- 200,000 a year, for the second of four stages in a small greased gearbox.
- Driven by a hardened pinion: 10 teeth, module 0.5, 20°, shifted by +0.4, 3.5 mm wide, at 10 mm centres. The ratio is 3:1, with 0.07 mm of backlash.
- Sits on the hub of the next pinion and turns it: a hardened, knurled round, 3.82 mm across and 2 mm long.
- Load: 40 mN m for good at up to 694 rpm; 183 mN m for seconds in a stall; both directions.
- Room: a thrust washer in front and the motor shaft's end behind stand 3.2 mm apart.
- Indoors, no service.

The load is light: 40 mN m at 7.5 mm radius is 5.3 N on the teeth. Even a stall's 24 N gives only 24 / (2 × 0.5) × 5, about 120 MPa at the roots. The flanks are nearer their limit: the lasting 5.3 N presses them to 190 × 2.5 × √(5.3 / (2 × 5) × 4/3), about 400 MPa, against some 550 that plain C45 bears for life. So it carries the load without hardening, and it should stay soft, because the pinion's hardened knurl has to bite into the bore.

At 3:1 the wheel has 30 teeth, shifted by -0.4 to match the pinion at standard centres. The teeth are thinned by 0.07 mm for backlash. The face is 2 mm wide, as long as the hub, so nearly the whole knurl grips; it leaves 1.2 mm of the room for clearance and float.

The blank is turned and reamed from bar to 3.8 mm, which is 0.02 mm tight before the knurl's own bite, and then hobbed. Both mouths of the bore have 0.15 mm chamfers, so either side can go on first. The body is a plain disc.

CAD program (build123d, mm):

```python
"""Middle wheel."""

import math
from build123d import *

EDGE = 0.15
MODULE = 0.5
PRESSURE_ANGLE = 20
SHIFT = 0.4
BACKLASH = 0.07
MIDDLE_TEETH = 30
WHEEL_W = 2
GEAR_HUB_D = 3.8  # the wheel's bore; the pinion's knurled hub, 3.82 across, is pressed into it


def polar(radius, angle):
    return Vector(radius, 0).rotate(Axis.Z, angle)


def pitch_r(teeth, helix=0):
    return MODULE * teeth / 2 / math.cos(math.radians(helix))


def tip_r(teeth, shift, helix=0):
    return pitch_r(teeth, helix) + MODULE * (1 + shift)


def section(points, plane=Plane.XZ):
    """A half section to revolve: (r, z) corners, or (r, z, radius) where the corner is rounded."""
    with BuildSketch() as half:
        Polygon(*[p[:2] for p in points], align=None)
        for r, z, radius in (p for p in points if len(p) == 3):
            fillet(half.vertices().sort_by_distance((r, z, 0))[0], radius)
    return plane * half.sketch


def gear_outline(teeth, shift, backlash=0, helix=0):
    """Involute teeth with fully rounded roots, the first tooth on +x."""
    normal = math.radians(PRESSURE_ANGLE)
    across = math.atan(math.tan(normal) / math.cos(math.radians(helix)))
    pitch, tip = pitch_r(teeth, helix), tip_r(teeth, shift, helix)
    base, root = pitch * math.cos(across), tip - 2.25 * MODULE
    at_base = (math.pi / 2 + 2 * shift * math.tan(normal)) / teeth - backlash / (2 * pitch) + math.tan(across) - across
    rolls = [math.sqrt((tip / base) ** 2 - 1) * math.sqrt(k / 6) for k in range(7)]
    flank = [(base * math.hypot(1, roll), math.degrees(at_base - roll + math.atan(roll))) for roll in rolls]
    step = 360 / teeth
    rising, falling = [polar(r, -half) for r, half in flank], [polar(r, half) for r, half in flank[::-1]]
    with BuildLine() as tooth:
        Spline(rising)
        ThreePointArc(rising[-1], (tip, 0), falling[0])
        Spline(falling)
        ThreePointArc(falling[-1], polar(root, step / 2), rising[0].rotate(Axis.Z, step))
    with BuildSketch() as outline:
        make_face([edge.rotate(Axis.Z, k * step) for k in range(teeth) for edge in tooth.edges()])
    return outline.sketch


def wheel_outline(teeth):
    return gear_outline(teeth, -SHIFT, BACKLASH)


def bore_section(d, length, edge=EDGE):
    """The half section of a through hole with both mouths chamfered."""
    return section([(0, 0), (d / 2 + edge, 0), (d / 2, edge), (d / 2, length - edge), (d / 2 + edge, length), (0, length)])


width = WHEEL_W

with BuildPart() as gear:
    extrude(wheel_outline(MIDDLE_TEETH), width)
    revolve(bore_section(GEAR_HUB_D, width), Axis.Z, mode=Mode.SUBTRACT)

result = gear.part
```
